- Bottom member of a welded steel guard in front of a door's window.
- Datum: the member's centre line, x from its middle.
- Two hollow side members join it at the corners. The outer width is 814 mm, and their hollows open into this one.
- Sloping 9.5 mm square bars end on its upper side every 132 mm. They lie in two layers, one each side of the centre plane, 19 mm deep together.
- Two 15 mm posts carry it from behind, at x = –397 and 342.
- A door handle's neck passes 14 mm below the centre line at the right-hand end.
- Load: 500 N pulled outward anywhere.
- Outdoors in all weather. The guard is coated after welding, and water must not stay inside.
- 150 a year.

Both bar layers need a face to weld to, 19 mm deep, so I take 20.6 mm square tube, which leaves 0.8 mm at each side. It also passes 3.5 mm above the handle's neck.

With a 1.5 mm wall its section modulus is about 683 mm³. Pulled with 500 N halfway between the posts, 739 mm apart, it sees 92 N·m, or 135 N/mm², without any help from the bars. Mild steel carries that and welds easily.

The ends are mitred at 45°, so the hollows of all the members connect and no open end shows. Two 6 mm holes in the underside, 280 mm either side of the middle, therefore vent the whole border during welding and coating, and drain it afterwards. The tube is sawn to length and drilled.

The part in FreeCAD (millimetres):

```python
"""Grille sill. The holes in its underside vent and drain the whole border.

z = 0 is the underside, 10.3 below the centre line; x runs from the middle.
"""

import FreeCAD as App
import Part
from FreeCAD import Vector

INCH = 25.4
GRILLE_W = 814
TUBE = 13 / 16 * INCH
TUBE_WALL, TUBE_R, DRAIN_D, DRAIN_X = 1.5, 0.7, 6, (-280, 280)

length = GRILLE_W

bore = Part.makeBox(
    length, TUBE - 2 * TUBE_WALL, TUBE - 2 * TUBE_WALL,
    Vector(-length / 2, -TUBE / 2 + TUBE_WALL, TUBE_WALL),
)
tube = Part.makeBox(length, TUBE, TUBE, Vector(-length / 2, -TUBE / 2, 0))
long_edges = [e for e in tube.Edges if e.BoundBox.XLength > length / 2]
tube = tube.makeFillet(TUBE_R, long_edges).cut(bore)

# mitres at both ends shorten it toward +z
profile = Part.makePolygon([
    Vector(-length / 2, -TUBE, 0),
    Vector(length / 2, -TUBE, 0),
    Vector(length / 2 - TUBE, -TUBE, TUBE),
    Vector(-length / 2 + TUBE, -TUBE, TUBE),
    Vector(-length / 2, -TUBE, 0),
])
mitred = Part.Face(profile).extrude(Vector(0, 2 * TUBE, 0))

drains = [
    Part.makeCylinder(DRAIN_D / 2, TUBE_WALL + 1, Vector(x, 0, 0))
    for x in DRAIN_X
]

result = tube.common(mitred).cut(drains)
Part.show(result)
```
